- Caps a clear hollow mast, holds an antenna plate, lets one cable in and vents the craft's hulls. Three a year.
- Mast top, the datum: 29.5 mm across for the last 16.5 mm, 24 mm bore. Four blind dimples, 3.2 mm wide and 1.75 mm deep, are 12 mm below the top at 90°.
- Antenna plate: flat, with six 3.4 mm holes evenly spaced on a 29.4 mm circle.
- The antenna weighs about 0.55 kg and sits 39 mm off the axis. Allow five times its weight.
- A 4 mm cable enters from the side through a grommet that needs a 5.5 mm hole. It then turns down the mast.
- The vent is a silicone band, 36 mm bore and 20 mm wide, stretched over a small hole: air gets out, water does not get in.
- Salt spray; the inside must stay dry.

Everything here is concentric except a few holes, so the head is turned from 6061, 37 mm across and 36 mm high, then drilled and hard anodised. The silicone band needs that diameter to stretch over.

The socket is 29.66 mm wide and 16 mm deep. Its groove leaves 1.15 mm for a 1.5 mm O-ring, a 23% squeeze. Four M3 screws below the ring reach into the mast's dimples, 4 mm above the mouth, which keeps their heads clear of the band.

Above the socket the bore narrows to 22 mm. That leaves a 7.5 mm wall, thick enough for six blind M3 threads under the antenna plate. A 2 mm roof closes the top.

The cable's hole is 30.5 mm up, midway between two of those threads, with about 3 mm of metal to each. The 2 mm vent is at 21 mm, under the band and below the ends of the threads.

The model, in build123d:

```python
"""Masthead. z is up from its mouth; the mast's top, the datum, is at z = 16."""

from math import cos, radians, sin
from build123d import *

EDGE = 0.5  # chamfer on the socket's mouth and the top rim
MAST_R = 15
SOCKET_PLAY = 0.08
TUBE_SKIM = 0.25
MAST_SEAT_R = MAST_R - TUBE_SKIM
COAX_ANGLE = 30
HEAD_R, HEAD_H, HEAD_SOCKET, HEAD_ROOM_R, HEAD_ROOF = 18.5, 36, 16, 11, 2
HEAD_GROOVE, HEAD_GROOVE_W, HEAD_GROOVE_R = 10, 2, MAST_SEAT_R + 1.15
HEAD_SCREWS, HEAD_SCREW_UP, PLATE_SCREWS, PLATE_SCREW_R = range(COAX_ANGLE, 360, 90), 4, 6, 14.7
GROMMET_D = 5.5
GROMMET_UP = 30.5
RELIEF_HOLE_D = 2
RELIEF_UP = 21
PITCH = {2.5: 0.45, 3: 0.5, 4: 0.7, 5: 0.8, 6: 1, 12: 1.5}
PLATE_THREAD = (3, 7.5, 9)
BELOW = (Align.CENTER, Align.CENTER, Align.MAX)
UP = (0, 0, 1)
AFT = (1, 0, 0)
FORE = (-1, 0, 0)
PORT = (0, -1, 0)
STARBOARD = (0, 1, 0)


def polar(r, angle):
    return r * cos(radians(angle)), r * sin(radians(angle))


def circle_of(r, count, start=0):
    return [polar(r, start + k * 360 / count) for k in range(count)]


def facing(point, way, x_dir=None):
    """A place whose z points the given way. If that is along x and no x_dir is given, its y is up."""
    return Location(Plane(origin=point, x_dir=x_dir or {AFT: STARBOARD, FORE: PORT}.get(way, AFT), z_dir=way))


def radial(r, z, angles):
    """Places round z that point outward."""
    return [facing((*polar(r, a), z), (*polar(1, a), 0), UP) for a in angles]


def half_section(*points):
    """The outline of a round piece, as (radius, z)."""
    with BuildSketch(Plane.XZ) as outline:
        Polygon(*points, align=None)
    return outline.sketch


def groove(r0, r1, z, width):
    revolve(half_section((r0, z), (r1, z), (r1, z + width), (r0, z + width)), Axis.Z, mode=Mode.SUBTRACT)


def sink(d, deep):
    Cylinder(d / 2, deep, align=BELOW, mode=Mode.SUBTRACT)


def tap(size, deep, drilled):
    sink(size, deep)
    sink(size - PITCH[size], drilled)


HEAD_BORE = [(MAST_SEAT_R + SOCKET_PLAY + EDGE, 0), (MAST_SEAT_R + SOCKET_PLAY, EDGE), (MAST_SEAT_R + SOCKET_PLAY, HEAD_SOCKET), (HEAD_ROOM_R, HEAD_SOCKET), (HEAD_ROOM_R, HEAD_H - HEAD_ROOF)]
PLATE_SCREW_SPOTS = circle_of(PLATE_SCREW_R, PLATE_SCREWS)
GROMMET_PLACE = radial(HEAD_R, GROMMET_UP, [COAX_ANGLE + 180])[0]
RELIEF_PLACE = radial(HEAD_R, RELIEF_UP, [COAX_ANGLE + 60])[0]

with BuildPart() as head:
    revolve(half_section(*HEAD_BORE[::-1], (HEAD_R, 0), (HEAD_R, HEAD_H - EDGE), (HEAD_R - EDGE, HEAD_H), (0, HEAD_H), (0, HEAD_H - HEAD_ROOF)), Axis.Z)
    groove(MAST_SEAT_R, HEAD_GROOVE_R, HEAD_GROOVE, HEAD_GROOVE_W)
    with Locations(*radial(HEAD_R, HEAD_SCREW_UP, HEAD_SCREWS)):
        sink(3, HEAD_R / 2)
    with Locations(*[(x, y, HEAD_H) for x, y in PLATE_SCREW_SPOTS]):
        tap(*PLATE_THREAD)
    with Locations(GROMMET_PLACE):
        sink(GROMMET_D, HEAD_R / 2)
    with Locations(RELIEF_PLACE):
        sink(RELIEF_HOLE_D, HEAD_R / 2)  # vents the hulls under the rubber band

result = head.part
```
